A one-piece PTFE bellows ends in a collar, 130 mm across, which has to be held against a steel plate. Behind the collar is a neck, 119 mm in diameter and 6.5 mm wide, and then the last fold, 154 mm across, which needs at least 1.2 mm free to flex. The part grips the collar from inside that neck. Eight M5 screws come through the plate on a 140 mm circle, the first 22.5° from the horizontal, and reach 4.6 mm past the collar's back face. Nothing can be reached with a spanner from the fold's side. When the pump stalls on its stop, air that seeps in behind the bellows' end pulls the collar off the plate with up to 6.9 kN. The cylinder around has a 157 mm bore, with air and some acid vapour in it. Two bellows go in each of 600 pumps a year.

A closed ring cannot pass the collar or the folds, so the ring is made as two halves that slide in from the sides, 2,400 halves a year. A 1 mm gap between them ensures that they never meet before they are in place.

Each half is 5 mm thick, which leaves 1.5 mm of the neck for the last fold. The screws cannot have nuts, so four holes in each half are tapped M5, and the screw ends stop 0.4 mm inside the far face. The bore is 121 mm, 1 mm clear of the neck all round. It leaves about 1,770 mm² under the collar, so the 6.9 kN pull presses the PTFE with 3.9 MPa. The outside is 152 mm, clear of the cylinder by 2.5 mm.

It is a flat shape, so it is laser cut from 304 stainless sheet, then drilled and tapped in a jig.

The model, in FreeCAD:

```python
"""Split flange."""

import FreeCAD as App
import Part
from FreeCAD import Vector
from math import cos, radians, sin

FOLD_ID = 112
FOLD_TIP = 3.5
NECK_D = FOLD_ID + 2 * FOLD_TIP
SPLIT_BORE, SPLIT_T, SPLIT_GAP = NECK_D + 2, 5, 1  # the split flange leaves the last fold room to flex
DISC_D = 152
DISC_BOLT_CIRCLE = 140
DISC_BOLTS = 8
BOLT_D = 5
BOLTS = [(DISC_BOLT_CIRCLE / 2 * cos(radians(a)), DISC_BOLT_CIRCLE / 2 * sin(radians(a))) for a in [(k + 0.5) * 360 / DISC_BOLTS for k in range(DISC_BOLTS)]]


def ring(outside, bore, length):
    body = Part.makeCylinder(outside / 2, length)
    return body.cut(Part.makeCylinder(bore / 2, length + 2, Vector(0, 0, -1)))


flange = ring(DISC_D, SPLIT_BORE, SPLIT_T)
for x, y in BOLTS:
    flange = flange.cut(Part.makeCylinder(BOLT_D / 2, SPLIT_T + 2, Vector(x, y, -1)))

# keep the half on the -y side of the gap
half = Part.makeBox(2 * DISC_D, DISC_D, SPLIT_T + 2, Vector(-DISC_D, -DISC_D - SPLIT_GAP / 2, -1))
flange = flange.common(half)

result = flange
Part.show(result)
```
